- Joins two thin shafts end to end inside a robot's forearm, in the line that twists the tool.
- Shaft ends: external spline, module 0.5, 20 teeth, 20°, Ø11 over the tips. Teeth cover the last 13 mm; the shaft grows to Ø11.95 or more at 22.5 mm from its end.
- The two ends stand 1 mm apart.
- All this runs inside a hollow shaft with a 17.575 mm bore, turning at another speed.
- Peak torque 15 N m; about 2,650 rpm.
- One shaft must slide out for service.
- 2 per robot, 600 a year.

The space is a narrow ring: 11 mm shafts inside a 17.575 mm bore. A plain splined sleeve fits there, and needs no screws or clamps. At Ø16.5 it runs 0.5 mm clear of the bore all round.

It is 45 mm long. With the 1 mm gap in its middle it covers 22 mm of each shaft, and stops 0.5 mm short of each larger diameter. Both sets of teeth are fully inside.

The spline is broached right through in one pull, so both ends line up. Its grooves reach Ø11.3, which leaves 2.6 mm of wall. At 15 N m that wall sees about 22 MPa in shear, and the flanks 15,000 / (5 × 20 × 0.9 × 13) = 13 MPa. Alloy steel 42CrMo4 carries this easily without hardening, so turning and broaching finish the part.

CAD program (FreeCAD, mm):

```python
"""Twist coupling."""

import math
import FreeCAD as App
import Part
from FreeCAD import Vector

LEAD_IN = 0.5  # chamfer on seats and turned edges
SPLINE_PLAY = 0.03  # between the flanks of a spline and its hub


def polar(radius, angle):
    return Vector(radius * math.cos(math.radians(angle)), radius * math.sin(math.radians(angle)), 0)


def contour(r, length, edge=LEAD_IN, inside=False):
    """The (r, z) of a plain shaft or bore, with its outer corners chamfered."""
    side = -1 if inside else 1
    return [(r - side * edge, 0), (r, edge), (r, length - edge), (r - side * edge, length)]


class Teeth:
    """Involute teeth, 20 degrees."""

    def __init__(self, module, count, backlash=0.03):
        self.module = module
        self.count = count
        self.backlash = backlash  # comes off each tooth's thickness

    @property
    def radius(self):
        return self.module * self.count / 2

    @property
    def tip(self):
        return self.module * (self.count + 2)

    @property
    def bore(self):
        """Of a hub with these teeth inside, before broaching."""
        return self.module * (self.count - 1.6)

    def half_angle(self, r):
        """Half a tooth's thickness at that radius, in degrees."""
        pressure = math.radians(20)
        roll = math.acos(min(self.radius * math.cos(pressure) / r, 1))
        return math.degrees((math.pi * self.module / 2 - self.backlash) / (2 * self.radius) + math.tan(pressure) - pressure - math.tan(roll) + roll)


TWIST_SPLINE = Teeth(0.5, 20)
SPLINE_NECK = 22.5  # a spline and the relief in which the hob runs out
COUPLING_L = 2 * SPLINE_NECK


def outline(corners):
    """A face through corners."""
    return Part.Face(Part.makePolygon(corners + corners[:1]))


def revolved(profile):
    """Revolves a closed profile of (r, z) about Z."""
    face = outline([Vector(r, 0, z) for r, z in profile])
    return face.revolve(Vector(0, 0, 0), Vector(0, 0, 1), 360)


def spline_corners(spline):
    """The broached outline of a hub for that spline."""
    gap = Teeth(spline.module, spline.count, spline.backlash - SPLINE_PLAY)
    low, high = spline.bore / 2 - 0.05, spline.tip / 2 + 0.15
    lean = (gap.half_angle(low) - gap.half_angle(high)) / (high - low)
    return [polar(r, 360 * k / spline.count + side * (gap.half_angle(gap.radius) + lean * (gap.radius - r)))
            for k in range(spline.count) for side, r in ((-1, low), (-1, high), (1, high), (1, low))]


spline = TWIST_SPLINE

outside = contour(16.5 / 2, COUPLING_L)
inside = contour(spline.bore / 2, COUPLING_L, inside=True)
sleeve = revolved(outside + inside[::-1])
sleeve = sleeve.cut(outline(spline_corners(spline)).extrude(Vector(0, 0, COUPLING_L)))

result = sleeve
Part.show(result)
```
